At the foot of a bicycle fork's left leg, this piece holds the front axle and the disc brake's caliper. Datum is the axle's centre, with x forward and z up along the leg. The leg is a 32 x 2.5 mm steel tube with its axis at x = –16 and 10.5 mm outboard of this piece's inner face; it ends at z = 20 and may be slotted 30 mm deep. The axle is 12 mm, with a nut whose flange is 24 mm across, and must come out downward with the wheel. The caliper takes two M6 screws from outside, at (–42.3, 26.1) and (–41.0, 77.1), and its arm swings in this piece's plane, within 9 mm of (–58.2, 40.7) and rearward from there. Hard braking puts 3.8 kN on the caliper and drives the axle 2.4 kN back and 2.0 kN down. The wheel must stay in if the nut slackens. Road salt; 3,000 a year.

Braking pushes the axle toward the way out, so the slot's direction matters most. Straight down, it would face the full 2.0 kN. I turn it 15 degrees forward, and the backward push then presses partly into the slot: 2.0 cos 15° – 2.4 sin 15° leaves 1.3 kN for the nut to hold. Outside, a recess 25 mm across and 2 mm deep takes the nut's flange and keeps the wheel in if the nut slackens.

The piece is S355 plate, 6 mm thick, laser-cut, with the recess milled afterwards. It goes up into the leg's slot to z = 50 and is welded there. Behind the leg it rises to z = 87 to carry the two 6.4 mm caliper holes, and its edge follows the tube for a further weld. A bite of 11 mm radius clears the caliper's arm by 2 mm. The axle slot is 12.4 mm wide. The finish is black powder coat.

The part in FreeCAD (millimetres):

```python
"""Left fork end, drawn flat about the axle's centre: x forward, y up the leg (the brief's z), z inward from the outer face."""

import math

import FreeCAD as App
import Part
from FreeCAD import Vector

DROPOUT_T = 6
SLOT_CLEAR = 0.4
AXLE_D = 12
NUT_RECESS = 25
NUT_SUNK = 2
PAD_R = 71
FRONT_CALIPER, FRONT_MOUNT = 145, ((49.7, 148.3), (87.3, 118))  # IS mount, in the fork's axes
STEERER_AT = -60
LEG_AHEAD = 44
LEG_D = 32
LEG_FOOT = 20
LEG_SLOT = 30

ORIGIN, Z = Vector(0, 0, 0), Vector(0, 0, 1)


def polar(r, angle):
    return r * math.cos(math.radians(angle)), r * math.sin(math.radians(angle))


def outline(corners):
    """A plate from corners x, y, radius."""
    points = [Vector(x, y, 0) for x, y, r in corners]
    plate = Part.Face(Part.makePolygon(points + points[:1])).extrude(Vector(0, 0, DROPOUT_T))
    for x, y, r in corners:
        if r:
            middle = Vector(x, y, DROPOUT_T / 2)
            corner = min(plate.Edges, key=lambda e: e.CenterOfMass.distanceToPoint(middle))
            plate = plate.makeFillet(r, [corner])
    return plate


LEG_TOP, LEG_BACK = LEG_FOOT + LEG_SLOT, STEERER_AT + LEG_AHEAD - LEG_D / 2
FORK_TIP = [(LEG_BACK + LEG_D, LEG_TOP, 0), (20, 10, 15), (20, -13, 6), (-11, -22, 6)]
FRONT_OPENING = -75

ears = [(-52, 19, 8), (-51, 87, 8), (LEG_BACK + 0.6, 87, 1), (LEG_BACK + 0.6, LEG_TOP, 0)]

slot_w = AXLE_D + SLOT_CLEAR
slot = (
    Part.makeBox(40, slot_w, DROPOUT_T, Vector(0, -slot_w / 2, 0))
    .fuse(Part.makeCylinder(slot_w / 2, DROPOUT_T))
    .rotated(ORIGIN, Z, FRONT_OPENING)
)
holes = [Part.makeCylinder(6.4 / 2, DROPOUT_T, Vector(*polar(*h), 0)) for h in FRONT_MOUNT]
# room for the caliper's arm
clear = Part.makeCylinder(11, DROPOUT_T, Vector(PAD_R, 0, 0)).rotated(ORIGIN, Z, FRONT_CALIPER)
recess = Part.makeCylinder(NUT_RECESS / 2, NUT_SUNK).rotated(ORIGIN, Z, FRONT_OPENING)

result = outline(FORK_TIP + ears)
for tool in [slot, *holes, clear, recess]:
    result = result.cut(tool)
result = result.removeSplitter()
Part.show(result)
```
